A robot's laser scanner looks out through a slot round the front of its base. This piece is the slot's floor: it hides the electronics below and carries a light upright wall that forms the slot's back.

Take the robot's axis as origin, with the front at −y. The floor's top must be level with the surrounding cover, 270 mm above the floor of the room. That cover's inner edge has radius 249. Supports with M4 threads end at height 267, at (±223, −37) and (0, −176). The scanner's neck, 50 in diameter, comes up at (0, −222). The slot's wall is 3 mm thick and is glued on; its front runs from (−236, −44) to (0, −196), where the corner is rounded to radius 40, and on to (236, −44).

Keep clear of a motor of radius 21 at (0, −128) and two 16 mm pillars at (±70, −124). The slot ends 28 mm ahead of the axis. The load is only the wall and a cleaning cloth. 300 a year.

Nothing here needs a third dimension, so the floor is a flat piece of 3 mm white ABS, cut on a router. A laser would melt and discolour the edges, and ABS gives off hydrogen cyanide under it. From supports at 267 that thickness brings its top exactly to 270.

The outer edge has radius 248, 1 mm inside the cover, and the piece ends straight at y = −28. Its middle is cut away, leaving a crescent. The cut's front edge at y = −154 clears the motor by 5 mm, and its sloping flanks clear the pillars by more than 6 mm.

The scanner's notch is 53 mm wide, 1.5 mm clear each side. A closed hole of that size would reach radius 248.5, just past the rim, so the notch is left open to the front.

Three 4.5 mm holes match the supports. The screws lie far enough back for the slot's wall to hide them from the front. From the side the outer two show, as the wall ends at y = −44 and they stand at y = −37.

CAD program (FreeCAD, mm):

```python
"""Slot floor. z = 0 is its underside, 267 above the floor of the room; x and y are the robot's."""

import math

import FreeCAD as App
import Part
from FreeCAD import Vector

CLEAR = {3: 3.4, 4: 4.5, 5: 5.5, 6: 6.6, 8: 9}  # ISO 273 medium
WALL = 3  # thickness of the sheet
SHELL_HOLE_R = 249
FLOOR_SCREWS, FLOOR_CUT = [(-223, -37), (0, -176), (223, -37)], [(48, -154, 12), (92, -128, 12), (147, -96, 12), (147, 0)]  # of the slot's floor
LIDAR_Y, LIDAR_D = -222, 50
SEAM_Y = -28


def figure(points):
    """A face through (x, y) or (x, y, corner radius), counterclockwise."""
    corners = [Vector(p[0], p[1], 0) for p in points]
    edges = []
    ends = []  # where each corner begins and ends
    for i, p in enumerate(points):
        corner = corners[i]
        if len(p) < 3:
            ends.append((corner, corner, None))
            continue
        r = p[2]
        u = (corners[i - 1] - corner).normalize()
        v = (corners[(i + 1) % len(corners)] - corner).normalize()
        half = u.getAngle(v) / 2
        start = corner + u * (r / math.tan(half))
        end = corner + v * (r / math.tan(half))
        centre = corner + (u + v).normalize() * (r / math.sin(half))
        a, b = [math.degrees(math.atan2(q.y - centre.y, q.x - centre.x)) for q in (start, end)]
        if v.cross(u).z < 0:  # an inward corner turns clockwise
            a, b = b, a
        if b < a:
            b += 360
        ends.append((start, end, Part.makeCircle(r, centre, Vector(0, 0, 1), a, b)))
    for i, (start, end, arc) in enumerate(ends):
        if arc:
            edges.append(arc)
        edges.append(Part.makeLine(end, ends[(i + 1) % len(ends)][0]))
    return Part.Face(Part.Wire(edges))


def mirrored(half):
    """A whole outline from its right half."""
    return half + [(-p[0], *p[1:]) for p in half[::-1]]


def circles(points, d):
    """Cutters for round holes through the sheet."""
    return [Part.makeCylinder(d / 2, WALL, Vector(x, y, 0)) for x, y in points]


floor = Part.makeCylinder(SHELL_HOLE_R - 1, WALL)
floor = floor.cut(Part.makeBox(2 * SHELL_HOLE_R, 2 * SHELL_HOLE_R, WALL, Vector(-SHELL_HOLE_R, SEAM_Y, 0)))
floor = floor.cut(figure(mirrored(FLOOR_CUT)).extrude(Vector(0, 0, WALL)))

# the lidar's slot, open to the rim
r = (LIDAR_D + 3) / 2
right, left = Vector(r, LIDAR_Y, 0), Vector(-r, LIDAR_Y, 0)
arc = Part.Arc(right, Vector(0, LIDAR_Y + r, 0), left).toShape()
sides = Part.makePolygon([left, Vector(-r, LIDAR_Y - LIDAR_D, 0), Vector(r, LIDAR_Y - LIDAR_D, 0), right])
slot = Part.Face(Part.Wire([arc] + sides.Edges))
floor = floor.cut(slot.extrude(Vector(0, 0, WALL)))

for hole in circles(FLOOR_SCREWS, CLEAR[4]):
    floor = floor.cut(hole)

result = floor.removeSplitter()
Part.show(result)
```
